- Closes the gap between a drive wheel and the body covers at one side of a warehouse robot.
- Measure from the floor below the wheel's centre, y along the robot, z up.
- Wheel: 200 mm in diameter, centre at z 100. It rises and falls 6 mm and must come off sideways with this part in place.
- Body covers: their cut-out is an arc of R124.4 about z 92. Below that height its sides splay outward by 2°.
- Mounting: two steel posts with M5 threads at y ±145, z 130. Their faces lie 21 mm inside the wheel's outer face.
- Nothing may hang lower than 25 mm above the floor.
- Scuffs and dust, no working load.
- Both sides together: 4,000 a year.

This is a light, visible cover with a curved lip, and 4,000 a year from one symmetrical mould. I choose ABS, injection moulded with 3 mm walls.

The opening has a radius of 110 mm about the wheel's centre and runs straight down below it. That is 10 mm round the tyre, or 4 mm when the wheel has risen by 6. It is also wide enough to draw the wheel out sideways.

The outside is an arc of R124 at the posts, which leaves a 0.4 mm seam to the covers there. The walls' draft of 1° widens it to as much as 0.7 mm at the covers' outer face, up to 17 mm further out. The part stands 20 mm out from the posts, 1 mm short of the wheel's face. Its legs splay by 2° and end 25 mm above the floor.

Two flat ears carry the 5.5 mm screw holes. The mould opens along the wheel's axis, so the walls have 1° of draft that way and no slides are needed.

The part in build123d (millimetres):

```python
"""Wheel arch."""

import math
from functools import cache
from build123d import *

def rise(run, angle):
    return run * math.tan(math.radians(angle))


WIDTH = 650
GROUND_GAP = 25
SIDES = (-1, 1)
CLEAR = {3: 3.4, 4: 4.5, 5: 5.5, 6: 6.6, 8: 9, 12: 13}
DRAFT = 1
SKIN = 3
ARCH_Z = 92
ARCH_R = 124
ARCH_BORE = 110
ARCH_X = 323
ARCH_SPLAY = 2
ARCH_EAR = (145, 130)
WHEEL_D = 200
WHEEL_AT = (0, WHEEL_D / 2)
POST_X = 303
CUT = Mode.SUBTRACT


def holes(spots, d):
    """Cuts round holes in the open sketch."""
    with Locations(*spots):
        Circle(d / 2, mode=CUT)


def arch_outline(r):
    foot = r + rise(ARCH_Z, ARCH_SPLAY)
    with BuildSketch() as sketch:
        with BuildLine():
            ThreePointArc((r, ARCH_Z), (0, ARCH_Z + r), (-r, ARCH_Z))
            Polyline((-r, ARCH_Z), (-foot, 0), (foot, 0), (r, ARCH_Z))
        make_face()
    return sketch.sketch


def arch_body(wall):
    """Lies flat, with the vehicle's height along y; it stands on the cover posts at z = 0."""
    with BuildPart() as part:
        with BuildSketch(Plane.XY.offset(-wall)):
            add(arch_outline(ARCH_R - wall))
        extrude(amount=ARCH_X - POST_X, taper=DRAFT)
    return part.part


@cache
def arch_outside():
    with BuildPart() as part:
        add(arch_body(0))
        chamfer(part.faces().sort_by(Axis.Z)[-1].edges(), 1.5)
        with BuildSketch():  # ears
            with Locations((0, ARCH_EAR[1])):
                SlotCenterToCenter(2 * ARCH_EAR[0], 18)
            holes([(s * ARCH_EAR[0], ARCH_EAR[1]) for s in SIDES], CLEAR[5])
        extrude(amount=SKIN)
        with BuildSketch():
            with Locations(WHEEL_AT):
                Circle(ARCH_BORE)
                Rectangle(2 * ARCH_BORE, WHEEL_D, align=(Align.CENTER, Align.MAX))
        extrude(amount=ARCH_X, mode=CUT)
        with BuildSketch(Plane.YZ):
            Polygon((-5, -5), (GROUND_GAP - rise(5, DRAFT), -5), (GROUND_GAP + rise(30, DRAFT), 30), (-5, 30), align=None)
        extrude(amount=WIDTH, both=True, mode=CUT)
    return part.part


outside = arch_outside()
room = arch_body(SKIN)

with BuildPart() as part:
    add(outside)
    add(room, mode=CUT)

result = part.part
```
